Each aircraft has two hollow tip fins, left and right, open on their outer side. This part closes them, so 4,000 are needed for 2,000 aircraft.

The fin's open side is flat. Its outline, from the front point as datum (aft, up), runs through (0, 0), (163, 114), (186, 114), (186, 52), (154, 0) and the same points mirrored below. Corner radii are 10 at the front, 25 in the rear notch and 5 elsewhere. The rim to glue to is 5 wide, with ribs between.

The aircraft lands on the two rear edges, with up to 14 N on one fin, and they scrape over hard ground. Crews also lift it by the fins. Outward there is 10 mm of room. Keep the weight down, because it sits far aft.

A flat sheet is enough, because the fin behind it has the ribs. I mould it in the same bead foam as the fin, so that both give alike when they land.

It is 3.2 mm thick, with a flat back for the glue. The outline is symmetric about its middle line, so one mould serves both sides of the aircraft. The sides have 2 degrees of draft away from the back.

The outer edge is rounded to 3 mm, nearly the full thickness. Hands and hard ground then meet no sharp foam corner that would chip.

The part in CadQuery (millimetres):

```python
"""Fin skin. The flat outer face of either fin; its glued back lies on z = 0 and its outer side looks toward +z.
x runs aft from the aircraft's nose, so the fin's front point, the brief's datum, lies at (233, 0)."""

import cadquery as cq

LENGTH = 419
DRAFT = 2  # degrees, of the skin's sides
SKIN = 3.2
FIN_HALF = 114
FIN_EDGE = 3
FIN_NOSE, FIN_TOP_FRONT, FIN_KNEE, FIN_WAIST = 233, 396, 52, 387


def fin_outline():
    upper = [(FIN_TOP_FRONT, FIN_HALF), (LENGTH, FIN_HALF), (LENGTH, FIN_KNEE)]
    corners = [(FIN_NOSE, 0), *[(y, -z) for y, z in upper], (FIN_WAIST, 0), *upper[::-1]]
    tips = cq.selectors.BoxSelector(
        (FIN_TOP_FRONT - 1, -FIN_HALF - 1, -1), (LENGTH + 1, FIN_HALF + 1, 1)
    )
    waist = cq.selectors.NearestToPointSelector((FIN_WAIST, 0, 0))
    return (
        cq.Sketch()
        .polygon([*corners, corners[0]])
        .vertices(tips)
        .fillet(5)
        .reset()
        .vertices("<X")
        .fillet(10)
        .reset()
        .vertices(waist)
        .fillet(25)
        .reset()
    )


skin = (
    cq.Workplane("XY")
    .placeSketch(fin_outline())
    .extrude(SKIN, taper=DRAFT)
    .faces(">Z")
    .edges()
    .fillet(FIN_EDGE)
)

result = skin
```
